Under an indoor robot's deck, something must carry the battery, the controller and the user's controls. Datum: deck centre, rear +y; heights from the deck's underside, mm.

- It bolts up against 3 mm spacers. M5 screws come from above at (±57, -63 ±30), and no one can hold a nut. The caster's M5 pass through at (±27, 111 ±12.5). Dowels of 4 mm at (±70, -63 ±30) reach 5.5 down.
- Controller: M3 holes 84 x 60 about (0, -63). Battery holder, 2.4 kg: M4 at (±88, 31 ±25), screwed from below. Leads run between deck and battery near the middle.
- Ahead of y = -25, stay within x = ±78; elsewhere ±100, as sensor leads and their clips run outside that. End behind y = -101, where a front sensor's nuts hang.
- Controls face up behind the deck's edge (y = 152.5): a 29 mm stop button, 20 high, on a 16 mm thread, a snap-in rocker switch with a 19 x 12.7 body and three 12 mm units, up to 28 deep.
- Backing into a wall at 0.2 m/s with 19 kg must not hit the button, or a sensor reaching y = 173.
- The caster sweeps to y = 178, up to 83 below the deck.
- 200 a year.

One folded sheet can be tray, control shelf and bumper together, which saves joints and keeps every hole true to one blank. I use 2.5 mm 5052, laser-cut and bent three times: down, back and down again.

The shelf lies 23 mm below the deck, so the stop button's 20 mm head stays under deck level. The final lip reaches y = 189.5. The button ends at 182.5 and the sensor at 173, so the lip meets the wall first. A bump carries 0.5 x 19 x 0.2² = 0.38 J, and the lip can flex. It hangs to 67 mm below the deck, which covers the controls' tags and stays above the caster.

The front is 152 mm wide and the rear 194 mm. A 72 mm wide window lets the leads run over the battery. The M5 and M4 points that need threads get holes for self-clinching nuts, so no one has to hold a nut. The dowel holes are 4.5 mm, because the screws hold the tray and the dowels only guide it.

The part in CadQuery (millimetres):

```python
"""Tray. Carries controller and battery cradle. Its shelf holds the controls facing up, and its lip meets a wall low down, before button or sensor.
z = 0 is the underside of the main sheet, 5.5 mm below the deck's underside. The heights in the constants are from the floor, with the deck's underside at 159."""

import cadquery as cq

DECK_T = 6
DECK_TOP = 165
UNDER = DECK_TOP - DECK_T
AXLE_Y = -63
DRIVE_SCREW_X, DRIVE_SCREW_PITCH = (57, 85), 60
PIN_D = 4
PIN_X = 70
CLEAR = {2: 2.2, 2.5: 2.7, 3: 3.4, 4: 4.5, 5: 5.5}  # clearance holes
CLINCH = {4: (5.4, 7.9), 5: (6.4, 8.7)}  # hole and body of self-clinching nuts
BRACKET_T = 3
FLANGE_W = 75
CASTER_Y, CASTER_HOLES = 111, (54, 25)
TRAY_T, TRAY_R, TRAY_NOSE, TRAY_HALF, TRAY_STEP, TRAY_BACK = 2.5, 2.5, 76, 97, -20, 144
WINDOW_HALF, WINDOW_FRONT, WINDOW_BACK = 36, -26, 89
CONSOLE_Z, CONSOLE_L, BUMPER_Z = 136, 33, 92  # shelf for the controls behind the deck, and the foot of its lip
SWITCH_X, SWITCH_HOLE, STOP_X, STOP_HOLE = 80, (19.2, 12.9), -46, 16.2
FUSE_X, CHARGE_X, HOST_X, UNIT_HOLE = 56, 34, -84, 12.2
BATTERY_Y = 31
CRADLE_SCREW_X = 88
CRADLE_SCREW_PITCH = 50
STANDOFF_HOLE = 4.2  # for the self-clinching M3 standoffs that hold the controller
CONTROLLER_HOLES = (84, 60)
TRAY_TOP = UNDER - BRACKET_T
TRAY_UNDER = TRAY_TOP - TRAY_T
RISER_L, BUMPER_L = TRAY_UNDER - 2 * TRAY_R - CONSOLE_Z, CONSOLE_Z - TRAY_T - TRAY_R - BUMPER_Z
DRIVE_SCREWS = [(s * x, AXLE_Y + t * DRIVE_SCREW_PITCH / 2) for x in DRIVE_SCREW_X for s in (1, -1) for t in (-1, 1)]
TRAY_SCREWS = DRIVE_SCREWS[:4]
DOWELS = [(s * PIN_X, AXLE_Y + t * DRIVE_SCREW_PITCH / 2) for s in (1, -1) for t in (-1, 1)]
CASTER_SCREWS = [(s * CASTER_HOLES[0] / 2, CASTER_Y + t * CASTER_HOLES[1] / 2) for s in (1, -1) for t in (-1, 1)]
CRADLE_SCREWS = [(s * CRADLE_SCREW_X, BATTERY_Y + t * CRADLE_SCREW_PITCH / 2) for s in (1, -1) for t in (-1, 1)]
STANDOFFS = [(s * CONTROLLER_HOLES[0] / 2, AXLE_Y + t * CONTROLLER_HOLES[1] / 2) for s in (1, -1) for t in (-1, 1)]


def main_sheet():
    nose_y = AXLE_Y - FLANGE_W / 2
    side = [(TRAY_NOSE, nose_y), (TRAY_NOSE, TRAY_STEP), (TRAY_HALF, TRAY_STEP + 8), (TRAY_HALF, TRAY_BACK)]
    sheet = (
        cq.Workplane("XY")
        .polyline(side + [(-x, y) for x, y in side[::-1]])
        .close()
        .extrude(TRAY_T)
        .edges("|Z")
        .filter(lambda e: e.Center().y < 0)
        .fillet(5)
    )
    for y, length in (((WINDOW_FRONT + WINDOW_BACK) / 2, WINDOW_BACK - WINDOW_FRONT), (AXLE_Y, CONTROLLER_HOLES[1] - 14)):
        window = cq.Workplane("XY", origin=(0, y, 0)).rect(2 * WINDOW_HALF, length).extrude(TRAY_T).edges("|Z").fillet(4)
        sheet = sheet.cut(window)
    top = cq.Workplane("XY", origin=(0, 0, TRAY_T))
    for spots, d in ((TRAY_SCREWS, CLINCH[5][0]), (CASTER_SCREWS, CLEAR[5]), (DOWELS, CLEAR[PIN_D]), (CRADLE_SCREWS, CLINCH[4][0]), (STANDOFFS, STANDOFF_HOLE)):
        sheet = sheet.copyWorkplane(top).pushPoints(spots).hole(d)
    return sheet


def tray_flanges():
    """Riser, shelf and bumper, with the bends between them."""
    outer = TRAY_R + TRAY_T
    riser_y = TRAY_BACK + TRAY_R  # front face of the riser
    riser_foot = -TRAY_R - RISER_L
    shelf_y = riser_y + outer
    shelf_end = shelf_y + CONSOLE_L
    shelf_z = riser_foot - outer  # underside of the shelf
    bumper_y = shelf_end + TRAY_R
    bumper_top = shelf_z - TRAY_R
    bumper_foot = bumper_top - BUMPER_L

    flanges = (
        cq.Workplane("YZ")
        .moveTo(TRAY_BACK, TRAY_T)
        .radiusArc((riser_y + TRAY_T, -TRAY_R), outer)
        .lineTo(riser_y + TRAY_T, riser_foot)
        .radiusArc((shelf_y, shelf_z + TRAY_T), -TRAY_R)
        .lineTo(shelf_end, shelf_z + TRAY_T)
        .radiusArc((bumper_y + TRAY_T, bumper_top), outer)
        .lineTo(bumper_y + TRAY_T, bumper_foot)
        .lineTo(bumper_y, bumper_foot)
        .lineTo(bumper_y, bumper_top)
        .radiusArc((shelf_end, shelf_z), -TRAY_R)
        .lineTo(shelf_y, shelf_z)
        .radiusArc((riser_y, riser_foot), outer)
        .lineTo(riser_y, -TRAY_R)
        .radiusArc((TRAY_BACK, 0), -TRAY_R)
        .close()
        .extrude(TRAY_HALF, both=True)
        .faces("<Z")
        .edges("|Y")
        .fillet(5)
    )

    console = cq.Workplane("XY", origin=(0, shelf_y + CONSOLE_L / 2, shelf_z + TRAY_T))
    flanges = flanges.copyWorkplane(console).center(SWITCH_X, 0).rect(*SWITCH_HOLE).cutBlind(-TRAY_T)
    flanges = flanges.copyWorkplane(console).pushPoints([(FUSE_X, 0), (CHARGE_X, 0), (HOST_X, 0)]).hole(UNIT_HOLE)
    return flanges.copyWorkplane(console).pushPoints([(STOP_X, 0)]).hole(STOP_HOLE)


result = main_sheet().union(tray_flanges())
```
